Carries a scanner's tilt axis on a mast. Datum: the axis (x) at mid-yoke, z up.
- Below: a spigot flange, 56 mm across, top at z = -45; four M4 on a 46 mm circle, a 4 mm pin at x = 23, and a 22 mm bore for leads.
- Sides: two 60 mm square housings start at x = ±43, each with a 40 mm pilot 8.5 mm long and M4 screws at y, z = ±23, except (23, -23), where cables pass (10 mm hole right, 6.1 mm left). A 4 mm dowel clocks the right one at y = -25.
- Between: a block 67 mm wide swings ±93°. Its wider flange sweeps from 38.5 mm radius outward, over the cheeks.
- Stops: M5 at x = -38.5, z = -33, front and back.
- Lead clamp: two M3, 25 mm apart, on the floor behind the bore, at x = -3.5 and 21.5, y = -25.
- Loads: 12 N m about the axis; 40 N sideways, 130 mm above it.
- 50 a year.

Both bearings hang on this part, so it is one U milled from 6061-T6, with the two 40 mm bores cut in line.

The cheeks are 9 mm thick and 68 mm apart, which leaves the block 0.5 mm a side. They fill the room out to x = ±43, and the pilots fit inside their thickness. Only below the right housing, 0.3 mm clear of it, does a gusset run on to x = 57 and thicken that cheek's root. Above the axis their corners are turned off to a 37.5 mm radius, so the swinging flange passes with 1 mm to spare. Inside, 9.5 mm radii join cheeks and floor.

The sideways push makes 40 N x 169 mm = 6.8 N m at the floor. Even one cheek alone would bend at only 8 MPa there.

The floor is 10 mm thick. A 4 mm recess below centres the spigot's flange and leaves 6 mm for countersunk M4 screws, so no heads stand among the leads. The bore's upper edge is flared by 2 mm to spare their jackets. Tumbling and anodising finish it.

The model, in build123d:

```python
"""Yoke."""

import math
from functools import cache
from build123d import *

PITCH = {3: 0.5, 4: 0.7, 5: 0.8, 6: 1.0}
CLEARANCE = {3: 3.4, 4: 4.5, 5: 5.5, 6: 6.6}
SUNK_HEAD = 2.24  # ISO 10642 head, in diameters
LEAD_IN = 0.5
TIGHT = 0.02
BOND = 0.1
DOWEL = 4
DOWEL_PRESS = DOWEL - TIGHT
SOCKET_D = 56
CABLE_BORE = 22
PAN_PIN_R = 23
SOCKET_PCD = 46
CASE = 60
CHEEK_IN, CHEEK_OUT, YOKE_TOP, YOKE_BOTTOM, GUSSET, CHEEK_ROOT = 34, 43, -39, -49, 57, 9.5
CHEEK_R = 37.5
YOKE_BORE = 40
CORNER = 23
SOCKET_SINK = 4
BORE_FLARE = 2
CASE_SCREWS = [(-CORNER, -CORNER), (-CORNER, CORNER), (CORNER, CORNER)]  # y, z; the fourth corner is the cable way
CASE_DOWEL = (-25, 0)  # y, z; clocks the right housing
CABLE_WAY = (CORNER, -CORNER)
BUSH_HOLE = 10
ENCODER_WAY = 6.1
STOP_Z = -33
LEAD_SCREW_X = 12.5
YOKE_CLAMP = (9, -25)
X, Y, Z = Vector(1, 0, 0), Vector(0, 1, 0), Vector(0, 0, 1)
DOWN = (Align.CENTER, Align.CENTER, Align.MAX)
SIGNS = (-1, 1)


def at(point, z=Z, x=None):
    """A place whose z points out of the face that it lies on."""
    return Location(Plane(Vector(point), x_dir=x, z_dir=z))


def polar(r, degrees):
    return r * math.cos(math.radians(degrees)), r * math.sin(math.radians(degrees))


def ring(r, count, z, start=0, way=Z):
    return [at((*polar(r, start + 360 * k / count), z), way) for k in range(count)]


def drilled(places, d, depth):
    with Locations(*places):
        Cylinder(d / 2, depth, align=DOWN, mode=Mode.SUBTRACT)


def tapped(places, m, depth):
    """A blind thread, with its tapping hole two pitches deeper."""
    drilled(places, m, depth)
    drilled(places, m - PITCH[m], depth + 2 * PITCH[m])


def mouth(places, d, size):
    """A 45 degree lead-in or countersink on a hole of diameter d."""
    with Locations(*places):
        Cone(d / 2, d / 2 + size, size, align=DOWN, mode=Mode.SUBTRACT)


def countersunk(places, m, depth):
    drilled(places, CLEARANCE[m], depth)
    mouth(places, CLEARANCE[m], (SUNK_HEAD * m - CLEARANCE[m]) / 2)


def in_line(half, z, way=Z):
    return [at((s * half, 0, z), way, X) for s in SIGNS]


def across(x):
    """The plane across the pitch axis at x; its own axes are y and z."""
    return Plane.YZ.offset(x)


def on_axis(x, way=1):
    return [at((x, 0, 0), way * X, Y)]


def around_axis(x, spots, way=1):
    return [at((x, y, z), way * X) for y, z in spots]


YOKE_SEAT = YOKE_BOTTOM + SOCKET_SINK
YOKE_SCREWS, YOKE_PIN = ring(SOCKET_PCD / 2, 4, YOKE_TOP, 45), at((PAN_PIN_R, 0, YOKE_SEAT), -Z)
STOP_HOLES = [at((-(CHEEK_IN + CHEEK_OUT) / 2, s * CASE / 2, STOP_Z), s * Y) for s in SIGNS]
YOKE_CLAMP_HOLES = [Pos(*YOKE_CLAMP, 0) * place for place in in_line(LEAD_SCREW_X, YOKE_TOP)]
GUSSET_TOP = -CASE / 2 - 0.3


def yoke_profile():
    with BuildSketch(Plane.XZ) as profile:
        with BuildLine():
            Polyline((-CHEEK_IN, CASE / 2), (-CHEEK_OUT, CASE / 2), (-CHEEK_OUT, YOKE_BOTTOM), (CHEEK_OUT, YOKE_BOTTOM), (GUSSET, GUSSET_TOP - 2), (GUSSET, GUSSET_TOP), (CHEEK_OUT, GUSSET_TOP), (CHEEK_OUT, CASE / 2), (CHEEK_IN, CASE / 2))
            FilletPolyline((CHEEK_IN, CASE / 2), (CHEEK_IN, YOKE_TOP), (-CHEEK_IN, YOKE_TOP), (-CHEEK_IN, CASE / 2), radius=CHEEK_ROOT)
        make_face()
    return profile.sketch


def cheek_outline():
    """A cheek, with its upper corners turned off for the pitch block to pass."""
    with BuildSketch(across(0)) as cheek:
        Circle(CHEEK_R)
        Rectangle(CASE, CASE, mode=Mode.INTERSECT)
        Rectangle(CASE, -YOKE_BOTTOM, align=(Align.CENTER, Align.MAX))
    return cheek.sketch


@cache
def make_yoke():
    with BuildPart() as yoke:
        extrude(yoke_profile(), amount=CASE / 2, both=True)
        extrude(cheek_outline(), amount=GUSSET, both=True, mode=Mode.INTERSECT)
        for s, way in ((-1, ENCODER_WAY), (1, BUSH_HOLE)):
            drilled(on_axis(s * CHEEK_OUT, s), YOKE_BORE, CHEEK_OUT)
            mouth(on_axis(s * CHEEK_OUT, s), YOKE_BORE, LEAD_IN)
            drilled(around_axis(s * CHEEK_OUT, CASE_SCREWS, s), 4, CHEEK_OUT)
            drilled(around_axis(s * CHEEK_OUT, [CABLE_WAY], s), way, CHEEK_OUT)
        drilled([at((0, 0, YOKE_BOTTOM), -Z)], SOCKET_D, SOCKET_SINK)
        drilled([at((0, 0, YOKE_BOTTOM), -Z)], CABLE_BORE, YOKE_TOP - YOKE_BOTTOM)
        mouth([at((0, 0, YOKE_TOP))], CABLE_BORE, BORE_FLARE)
        countersunk(YOKE_SCREWS, 4, YOKE_TOP - YOKE_SEAT)
        drilled([YOKE_PIN], DOWEL + BOND, CHEEK_ROOT)
        drilled(around_axis(CHEEK_OUT, [CASE_DOWEL]), DOWEL_PRESS, CHEEK_OUT)
        tapped(STOP_HOLES, 5, 10)
        drilled(YOKE_CLAMP_HOLES, 3, YOKE_TOP - YOKE_BOTTOM)
    return yoke.part


result = make_yoke()
```
